- Main bending member of a detachable wing panel, outboard of the tube that joins it to the centre wing.
- Datum: aircraft centreline, distances outboard.
- The joining tube has a 25.2 mm bore and ends at 686 mm. The spar must take over its load there.
- Ribs with 25.2 mm holes stand at 846, 1,040, 1,230 and 1,400 mm, each 4 mm thick. The panel ends at 1,650 mm.
- Bending at 4 g: 122 N·m at 686 mm, falling to 7 N·m at 1,400 mm. Skins and stringers help, but are not to be counted.
- Kept light: the aircraft is at its mass limit.
- 40 a year.

The bore sets the outside at 25 mm, which leaves the wall and the alloy to choose. With a 1.5 mm wall the section modulus is 614 mm³, so the worst stress, where the joining tube ends, is 122,000 / 614 = 199 MPa. Drawn 7075-T6 yields near 500 MPa, a margin of 2.5, which also covers gusts and rough handling on the ground.

The tube runs from 584 to 1,406 mm, 822 mm in all. It lies 102 mm inside the joining tube, about four diameters, so the moment passes as a couple over a long bond. It ends 2 mm past the rib at 1,400 mm. Only 7 N·m is left there, and the skins can carry that to the tip.

Stock tube is sawn to length. It has no holes, so nothing weakens the section.

The model, in CadQuery:

```python
"""Panel spar, along z: z = 0 is its inboard end, 584 mm outboard of the aircraft's centreline."""

import cadquery as cq

PANEL_SPAR = (25, 1.5)
PANEL_SPAR_X = (584, 1406)


def ring(d, hole, length):
    return cq.Workplane("XY").circle(d / 2).circle(hole / 2).extrude(length)


size = PANEL_SPAR
length = PANEL_SPAR_X[1] - PANEL_SPAR_X[0]

result = ring(size[0], size[0] - 2 * size[1], length)
```
